One of two opposed sliding jaws in a small gripper; it carries the customer's finger. Heights are from the guide slot's floor, distances from the gripper's axis with the jaws closed.
- Guide: slot 7.00 wide and 3.10 high under two tongues, 2.5 thick and 4.4 apart. It ends 14.9 mm from the axis. Travel is 3.2 mm outward.
- Lever: round nose 3 mm across and 3 thick, centred 7.6 mm out, rising to 3.0 mm; it pushes with up to 93 N. Its hub, 5 mm across and 4.2 thick, stands 9.2 mm out and rises 0.5 mm.
- Rod head on the axis, 7.6 x 4.1 mm, rises to 3.1 mm when open.
- A cap ends at 7.5 mm height.
- Customer's finger: on the outer side, two M3 screws 8 mm apart, centred at 15.2 mm height, 5 mm sleeves 1.2 deep, a 2 mm dowel between.
- Load: 60 N along the finger, or 60 N sideways 50 mm above the tongues' undersides.
- Greased slide, workshop air. 20,000 a year, fitted without sorting.

Grooves, a fork and a blind pocket in a piece this small would take many milling set-ups, so at 20,000 a year I mould it in stainless 420, harden it, and grind only the running faces, the finger's faces and the sleeve seats.

The foot is 6.96 by 3.06 mm, which leaves 0.04 mm of play both ways. It is 14.3 mm long, and about 11 mm stays in the guide when open. Its inner end is forked so that the runners pass on both sides of the rod's head. A shallow recess clears the lever's hub.

The lever's pocket is 3.08 mm wide for the 3 mm nose. Its mouth is chamfered, so the lever's neck stays clear at both ends of travel and only the round nose bears.

The finger is 7 by 6.96 mm. The web under it is weakest: 60 N at 50 mm gives 3000 × 6 / (7 × 4.2²) = 146 MPa, low for hardened steel.

The part in CadQuery (millimetres):

```python
"""Jaw.

LENGTH, WEB_END, FOOT_TOP and the X constants count from the gripper's rear face; the guide slot's floor is at 43.5.
The part's own x starts at the foot's underside, 0.02 above that floor, and its y at the finger's inner face, 7.9 from the gripper's axis.
"""

import cadquery as cq

LENGTH = 66
WIDTH = 32
LEAD_IN = 0.3
SLEEVE_D, SLEEVE_DEEP, SLEEVE_LEAD = 5, 1.2, 0.15
STROKE = 5.5
RUN = 0.04
CHANNEL_X, CHANNEL_W = 43.5, 7  # floor and width of the guide's slot, with its anodising on
TONGUE_X0 = 46.6
PIVOT_Y = 9.2
ROD_ARM = 6.8
JAW_ARM = 4
NOSE_D = 3
NOSE_PLAY = 0.08
JAW_STROKE = STROKE * JAW_ARM / ROD_ARM  # the rated 3 mm, and 0.2 that the lever's play takes
GAP, FINGER, FINGER_EDGE, ROOT_R = 15.8, 7, 0.25, 0.5
JAW_T = CHANNEL_W - RUN
FOOT_X, FOOT_H = CHANNEL_X + RUN / 2, TONGUE_X0 - CHANNEL_X - RUN
WEB_END, FOOT_TOP, WEB_T, FOOT_BACK = 49.2, 49.9, 4.2, 0.1  # the foot's outer end lies a little behind the finger's ground face
TOE_Y = 0.5  # the foot's inner end
POCKET_Y, POCKET_T, POCKET_DEEP, POCKET_R = PIVOT_Y - JAW_STROKE / 2 - GAP / 2, 3.3, 3.1, 0.3  # for the lever's nose
RECESS_T, RECESS_DEEP, RECESS_Y = 4.5, 0.9, 11.5  # between the foot's two runners, for the lever's hub
FORK_DEEP, FORK_Y = 3.9, 2.8  # the runners pass on both sides of the rod's head
FINGER_HOLE_X, FINGER_PITCH, FINGER_HOLE_D, FINGER_SINK_D, DOWEL_D = 58.7, 8, 3.2, 3.6, 2  # M3 screws, ZBH-5 sleeves and a 2 mm dowel


def sleeve_seat(d, sink):
    """The room for a centring sleeve ZBH-5, down from y = 0, with the countersink of the screw's hole in its floor."""
    return (
        cq.Workplane("XY")
        .polyline([
            (0, 0), (d / 2 + SLEEVE_LEAD, 0), (d / 2, -SLEEVE_LEAD), (d / 2, -SLEEVE_DEEP),
            (sink / 2, -SLEEVE_DEEP), (0, -SLEEVE_DEEP - sink / 2),
        ])
        .close()
        .revolve(360, (0, 0, 0), (0, 1, 0))
    )


def jaw_outline():
    """Finger and foot from the side. x from the foot's underside, y from the finger's inner face."""
    tip, top, web, toe = LENGTH - FOOT_X, FOOT_TOP - FOOT_X, WEB_END - FOOT_X, TOE_Y - GAP / 2
    return (
        cq.Workplane("XY")
        .moveTo(0, toe)
        .lineTo(top, toe)
        .lineTo(top, -ROOT_R)
        .tangentArcPoint((ROOT_R, ROOT_R))
        .lineTo(tip, 0)
        .lineTo(tip, FINGER)
        .lineTo(web, FINGER)
        .lineTo(web, FINGER - FOOT_BACK)
        .lineTo(0, FINGER - FOOT_BACK)
        .close()
    )


def lever_pocket(reach=1):
    """The room under the foot: the recess between its runners, the fork for the rod's head, and the pocket for the lever's nose."""
    toe, fork, end = TOE_Y - GAP / 2 - 1, FORK_Y - GAP / 2, RECESS_Y - GAP / 2
    width = NOSE_D + NOSE_PLAY
    recess = (
        cq.Workplane("XY")
        .polyline([(-reach, toe), (FORK_DEEP, toe), (FORK_DEEP, fork), (RECESS_DEEP, fork), (RECESS_DEEP, end), (-reach, end)])
        .close()
        .extrude(RECESS_T / 2, both=True)
    )
    nose = (
        cq.Workplane("XY", origin=(0, POCKET_Y, 0))
        .box(POCKET_DEEP, width, POCKET_T, centered=(False, True, True))
        .edges("|Z")
        .fillet(POCKET_R)
    )
    # its mouth is chamfered, to clear the lever's neck at both ends of the stroke
    mouth = (
        cq.Workplane("XY")
        .pushPoints([(RECESS_DEEP, POCKET_Y + s * width / 2) for s in (1, -1)])
        .polygon(4, 2 * LEAD_IN)
        .extrude(POCKET_T / 2, both=True)
    )
    return recess.union(nose).union(mouth)


def jaw_edges():
    """Wedges that break the finger's edges, and lead the foot's inner end into the guide on all its running faces."""
    tip, top, toe = LENGTH - FOOT_X, FOOT_TOP - FOOT_X, TOE_Y - GAP / 2
    edge, lead = 2 * FINGER_EDGE, 2 * LEAD_IN  # over the wedges' corners
    sides = (JAW_T / 2, -JAW_T / 2)
    wedges = (
        cq.Workplane("YZ", origin=(top + ROOT_R, 0, 0))
        .pushPoints([(y, z) for y in (0, FINGER) for z in sides])
        .polygon(4, edge)
        .extrude(tip)
    )
    wedges = wedges.union(
        cq.Workplane("XZ", origin=(0, FINGER / 2, 0))
        .pushPoints([(tip, z) for z in sides])
        .polygon(4, edge)
        .extrude((FINGER + 1) / 2, both=True)
    )
    wedges = wedges.union(
        cq.Workplane("XY")
        .pushPoints([(tip, y) for y in (0, FINGER)])
        .polygon(4, edge)
        .extrude((FINGER + 1) / 2, both=True)
    )
    wedges = wedges.union(
        cq.Workplane("YZ", origin=(-1, 0, 0))
        .pushPoints([(toe, z) for z in sides])
        .polygon(4, lead)
        .extrude(top + 2)
    )
    for s in (1, -1):
        wedges = wedges.union(
            cq.Workplane("XY", origin=(0, 0, s * (WEB_T / 2 + 1)))
            .pushPoints([(x, toe) for x in (0, FOOT_H)])
            .polygon(4, lead)
            .extrude(1, both=True)
        )
    return wedges


jaw = jaw_outline().extrude(JAW_T / 2, both=True).cut(jaw_edges())

# grooves for the guide's tongues
for s in (1, -1):
    jaw = jaw.cut(
        cq.Workplane("XY", origin=(FOOT_H, 0, s * (WEB_T / 2 + 1)))
        .box(WEB_END - FOOT_X - FOOT_H, WIDTH, 2, centered=(False, True, True))
    )

jaw = jaw.cut(lever_pocket())

hole_x = FINGER_HOLE_X - FOOT_X
for s in (1, -1):
    jaw = jaw.cut(sleeve_seat(SLEEVE_D, FINGER_SINK_D).translate((hole_x + s * FINGER_PITCH / 2, FINGER, 0)))

jaw = (
    jaw.copyWorkplane(cq.Workplane("XZ", origin=(hole_x, 0, 0)))
    .pushPoints([(0, 0)])
    .hole(DOWEL_D)
    .pushPoints([(-FINGER_PITCH / 2, 0), (FINGER_PITCH / 2, 0)])
    .cskHole(FINGER_HOLE_D, FINGER_SINK_D, 90)
)

result = jaw
```
